- Leads the pull of a lifting eye from a thin steel roof strip into an upright steel wall behind it.
- Datum: the corner where the strip's underside meets the wall's front face. Strip 5 mm thick, wall 6 mm.
- The eye's axis is vertical, 44 mm ahead of the wall. An M8 nut under the strip needs a socket of 20 mm diameter around it.
- Sideways from the eye's axis, toward the machine's middle, the strip ends at a cut-out 34 mm away. This part belongs between nut and cut-out.
- Load: 2,140 N at 45°, so 1,513 N up and as much sideways. Another plate beyond the eye shares it; assume this one may carry the whole upward part.
- Everything around it is welded mild steel. Yearly need: 300.

A flat triangle in the corner does this best, since it carries the upward pull in its own plane. It is laser-cut from 4 mm S235 and welded to strip and wall.

It runs 64 mm forward, 20 mm past the eye's axis, so that the strip is backed on both sides of the nut. Down the wall it is 56 mm deep. If it carried all the upward load, the moment at the wall would be 1,513 N × 44 mm = 67 N·m. On a section of 56 x 4 mm that is about 32 MPa, far below the 235 MPa yield.

Both points end in 8 mm blunt edges, because a sharp tip would burn away in welding. Its near face stands 12 mm from the eye's axis, which leaves the socket its room. The sideways pull is left to the strip and needs a proof lift.

CAD program (build123d, mm):

```python
"""Eye gusset, drawn flat: x runs toward the wall, y up, z through the thickness. The corner of strip and wall is at x = 34, y = 847."""

from build123d import *

ARCH_TOP = 854
SKIN_T = 2
CONTROLS_Y = -10
LUG_T = 4
HOOP_T = 5
BULKHEAD_Y = 34
GUSSET_H = 56


def outline(*corners):
    """A polygon through corners (x, y) or (x, y, radius), as a sketch."""
    points = [c[:2] for c in corners]
    if sum(a[0] * b[1] - a[1] * b[0] for a, b in zip(points, points[1:] + points[:1])) < 0:
        points.reverse()
    with BuildSketch() as sketch:
        Polygon(*points, align=None)
        for x, y, radius in (c for c in corners if len(c) > 2):
            fillet(sketch.vertices().sort_by_distance((x, y, 0))[0], radius)
    return sketch.sketch


def drilled(*groups):
    """Round holes as a sketch: each group is (diameter, spots)."""
    with BuildSketch() as sketch:
        for d, spots in groups:
            with Locations(*[tuple(spot) for spot in spots]):
                Circle(d / 2)
    return sketch.sketch


def plate(shape, thickness, *holes):
    """A flat piece from its outline and its groups of holes."""
    with BuildPart() as part:
        with BuildSketch():
            add(shape)
            if holes:
                add(drilled(*holes), mode=Mode.SUBTRACT)
        extrude(amount=thickness)
    return part.part


top, front = ARCH_TOP - SKIN_T - HOOP_T, CONTROLS_Y - 20

result = plate(outline((front, top), (BULKHEAD_Y, top), (BULKHEAD_Y, top - GUSSET_H), (BULKHEAD_Y - 8, top - GUSSET_H), (front, top - 8)), LUG_T)
```
